- The part closes the underside of a micro servo after the lead is soldered. Origin: output axis, bottom face; x toward the motor; mm.
- Seam at z 4.1, outline 16.5 × 8.3. The case's lip hangs 0.5 below it, 0.28 thick, set in 0.32, and stops 1.2 from the centre of each screw.
- Two 1 mm thread-forming screws come down at (-3.1, ±3), tips at z 1.5. A third goes up at (11.1, -3): 12 long, head Ø1.8, tip at z 12.6.
- Motor Ø6 at x 8.08, lower end at z 0.75; its lowest 1 mm is a cap of Ø5.8.
- Circuit board underside at z 3.7, 0.4 thick, x -2.7 to 4.85, 6.7 wide, its corners cut away to R1.25 round the first two screws. Its edges may be touched beyond y ±2.9 at x -1.85 and y ±2.55 at x 3.7.
- Three 0.75 wires, 2.35 wide together, leave at the bottom corner of the lead end. The case's R2.55 jaw, 2.52 wide, centred x -2.05, z 1, presses on them from outside.
- Owners tug the lead; floors are dusty.
- Quantity: 200,000 a year.

Since the lead is already soldered when this cover goes on, its window runs up to the seam as an open notch. The notch is 2.6 mm wide and opens at 2° a side, so the jaw enters freely and the mould needs no slide.

Inside the notch an anvil of R2.05 faces the R2.55 jaw. The 0.5 mm between them squeezes the 0.75 mm wires by a third, to take a tug. The anvil spans from one screw post to the other for support.

The cover is moulded in PA6, which fills the 0.6 mm walls and takes formed threads. The top screws reach 4.1 - 1.5 = 2.6 mm into 0.8 mm pilot holes. The third screw's seat is sunk 0.6 mm, so the floor is raised 0.6 mm around it to tie the screw post to the floor, cut away where the motor stands.

Four ribs end 0.1 mm below the board and shut it in. A rebate with 0.02 mm of play takes the lip.

CAD program (CadQuery, mm):

```python
"""Bottom cover, as it lies in the servo: origin on the output axis at the bottom face, open side up."""

import math
import cadquery as cq

CASE_THICK, CASE_LENGTH, LEAD_END = 8, 16.2, 4.1
CORNER_R, EDGE_R, DRAFT = 0.5, 0.2, 0.75
LOWER_SEAM = 4.1
HIGH_DECK = 17.1
WALL, INSIDE_R = 0.6, 0.15
LIP_HIGH, LIP_THICK, LIP_PLAY, LIP_END = 0.5, 0.28, 0.02, 0.2  # stepped lips locate the covers at both seams
LEAD_IN = 0.1  # chamfer on the pilot holes
CLEARANCE = 0.15
AXIAL_PLAY = 0.1  # between the ribs and the board's underside
WINDOW_WIDE, WINDOW_HIGH = 2.6, 1.9
NOTCH_DRAFT = 2
WINDOW_X = -3.85  # inner edge of the window in the floor
GRIP_GAP, ANVIL_X, JAW_X = 0.5, -2.95, -3.15  # the lead's strain relief squeezes it by a third over 1.4 mm
SCREW_INSET, SEAT_R, SEAT_DEEP, SEAT_EDGE_R = 1, 1, 0.6, 0.35
TOP_SCREW_LONG = 15
SCREW_HOLE_D, PILOT_D, PILOT_SPARE, POST_R = 1.1, 0.8, 0.6, 1
PIN_X, MOTOR_CENTRES = 4.15, 3.93  # from the output axis to the pin, and on to the motor
MOTOR_D = 6
RIB_WIDE = 0.6
BOARD_THICK = 0.4
BOARD_NOTCH_X = 3.7
RESTS = [(-1.85, 2.9), (BOARD_NOTCH_X, 2.55)]  # place and inner edge of the ribs above and below the board
LEAD_PITCH = 0.8
LEAD_WAY = [(-4.35, -2), (-3.7, -8), (-4, -16)]
LEAD_BEND_R = 2.3
SLOPE = math.tan(math.radians(DRAFT))
MOTOR_END = CASE_LENGTH - LEAD_END
MOTOR_X = PIN_X + MOTOR_CENTRES
SCREW_Y = CASE_THICK / 2 - SCREW_INSET
TOP_SCREWS = [(SCREW_INSET - LEAD_END, y) for y in (-SCREW_Y, SCREW_Y)]
BOTTOM_SCREW = (MOTOR_END - SCREW_INSET, -SCREW_Y)
SCREWS = [*TOP_SCREWS, BOTTOM_SCREW]
BOARD_Z = LOWER_SEAM - BOARD_THICK
LEAD_BEND = (LEAD_WAY[0][0] + LEAD_BEND_R, BOARD_Z - LEAD_PITCH / 2 - LEAD_BEND_R)  # x and z of its centre
REACH = 2  # of the corner plans, out past the faces of the case


def swell(z):
    """How far the drafted sides stand outside the deck's plan at height z. The case is widest at the lower seam."""
    return (HIGH_DECK - LOWER_SEAM - abs(z - LOWER_SEAM)) * SLOPE


def case_plan(z, inset=0.0):
    """The outline of the case at height z, or a line so far inside it."""
    out = swell(z) - inset
    return (
        cq.Sketch()
        .push([(CASE_LENGTH / 2 - LEAD_END, 0)])
        .rect(CASE_LENGTH + 2 * out, CASE_THICK + 2 * out)
        .reset()
        .vertices()
        .fillet(max(CORNER_R + out, EDGE_R + INSIDE_R / 2))
        .reset()
    )


def corner_centres(screws):
    return [(x + math.copysign(REACH, x), y + math.copysign(REACH, y)) for x, y in screws]


def corner_plan(screws, radius):
    """The corners of the case round these screws, each out past both faces."""
    return (
        cq.Sketch()
        .push(corner_centres(screws))
        .rect(2 * (REACH + radius), 2 * (REACH + radius))
        .reset()
        .vertices()
        .fillet(radius)
        .reset()
    )


def drafted(plan, start, end, angle=DRAFT):
    """A prism that has this plan at the height start and narrows by the angle toward the height end."""
    return cq.Workplane(origin=(0, 0, start)).placeSketch(plan).extrude(end - start, taper=angle)


def room(seam, floor):
    """The drafted room between the screw posts, from its seam to its floor, with rounded corners."""
    posts = drafted(corner_plan(SCREWS, POST_R + (seam - floor) * SLOPE), floor, seam)
    return drafted(case_plan(seam, WALL), seam, floor).cut(posts).faces("<Z").edges().fillet(INSIDE_R)


def bottom_cover_skin():
    """The outer body of the bottom cover, with the seat of its screw and the lead's window through its corner."""
    seat_r = SEAT_R - (LOWER_SEAM - SEAT_DEEP) * SLOPE
    seat_corner = (BOTTOM_SCREW[0] - seat_r, BOTTOM_SCREW[1] + seat_r, 0)
    notched = (
        case_plan(LOWER_SEAM)
        .push(corner_centres([BOTTOM_SCREW]))
        .rect(2 * (REACH + seat_r), 2 * (REACH + seat_r), mode="s")
        .reset()
        .vertices(">(1,-1,0)")
        .fillet(SEAT_EDGE_R)
        .reset()
        .vertices(cq.selectors.NearestToPointSelector(seat_corner))
        .fillet(seat_r)
        .reset()
    )
    window = cq.Workplane(origin=(WINDOW_X - LEAD_END, -WINDOW_WIDE / 2, 0)).box(
        LEAD_END, WINDOW_WIDE, WINDOW_HIGH, centered=False
    )
    return (
        drafted(notched, LOWER_SEAM, 0)
        .faces("<Z")
        .edges()
        .fillet(EDGE_R)
        .union(drafted(case_plan(LOWER_SEAM), LOWER_SEAM, SEAT_DEEP))
        .cut(window)
    )


cover = bottom_cover_skin().cut(room(LOWER_SEAM, WALL))

# the window runs on to the seam as an open notch, so that the cover closes over the finished lead
notch_high = LOWER_SEAM - WINDOW_HIGH
spread = notch_high * math.tan(math.radians(NOTCH_DRAFT))
notch = (
    cq.Workplane(origin=(JAW_X - LEAD_END / 2, 0, LOWER_SEAM))
    .rect(LEAD_END + 2 * spread, WINDOW_WIDE + 2 * spread)
    .extrude(-notch_high, taper=NOTCH_DRAFT)
)
cover = cover.cut(notch)

# anvil over which the lead bends, from post to post
anvil_y = SCREW_Y - POST_R + WALL / 2
bend = (
    cq.Workplane("XZ", origin=(LEAD_BEND[0], anvil_y, LEAD_BEND[1]))
    .circle(LEAD_BEND_R - GRIP_GAP / 2)
    .extrude(2 * anvil_y)
)
anvil = (
    cq.Workplane(origin=(WINDOW_X, -anvil_y, WALL))
    .box(ANVIL_X - WINDOW_X, 2 * anvil_y, LOWER_SEAM, centered=False)
    .intersect(bend)
    .edges("|Y")
    .edges(">Z")
    .fillet(INSIDE_R)
)
cover = cover.union(anvil)

# four ribs that shut the board in under those of the middle case
rib_high = BOARD_Z - AXIAL_PLAY - WALL
spread = rib_high * SLOPE
outer = CASE_THICK / 2 - WALL / 2
for x, inner in RESTS:
    ribs = (
        cq.Workplane(origin=(0, 0, WALL))
        .pushPoints([(x, side * (inner + outer) / 2) for side in (-1, 1)])
        .rect(RIB_WIDE + 2 * spread, outer - inner + 2 * spread)
        .extrude(rib_high, taper=DRAFT)
    )
    cover = cover.union(ribs)

# thicker floor round the seat of the bottom screw, clear of the motor
pad_top = WALL + SEAT_DEEP
motor = cq.Workplane(origin=(MOTOR_X, 0, WALL)).circle(MOTOR_D / 2).extrude(SEAT_DEEP)
pad = (
    drafted(corner_plan([BOTTOM_SCREW], SEAT_R + WALL - LEAD_IN), WALL, pad_top, 0)
    .intersect(drafted(case_plan(WALL, WALL / 2), WALL, pad_top, 0))
    .cut(drafted(corner_plan([BOTTOM_SCREW], SEAT_R), WALL, pad_top, 0))
    .cut(motor)
)
cover = cover.union(pad)

# rebate for the lip
rebate_z = LOWER_SEAM - LIP_HIGH - CLEARANCE
rebate = (
    drafted(case_plan(LOWER_SEAM, WALL - LIP_THICK - LIP_PLAY), LOWER_SEAM, rebate_z, 0)
    .cut(drafted(case_plan(LOWER_SEAM, WALL + LIP_PLAY), LOWER_SEAM, rebate_z, 0))
    .cut(drafted(corner_plan(SCREWS, POST_R + LIP_END - LIP_PLAY), LOWER_SEAM, rebate_z, 0))
)
cover = cover.cut(rebate)

# hole of the bottom screw, pilot holes of the top screws
deep = LOWER_SEAM - (HIGH_DECK - SEAT_DEEP - TOP_SCREW_LONG) + PILOT_SPARE
cover = (
    cover.copyWorkplane(cq.Workplane(origin=(0, 0, LOWER_SEAM)))
    .pushPoints([BOTTOM_SCREW])
    .hole(SCREW_HOLE_D)
    .pushPoints(TOP_SCREWS)
    .cskHole(PILOT_D, PILOT_D + 2 * LEAD_IN, 90, depth=deep)
)

result = cover
```
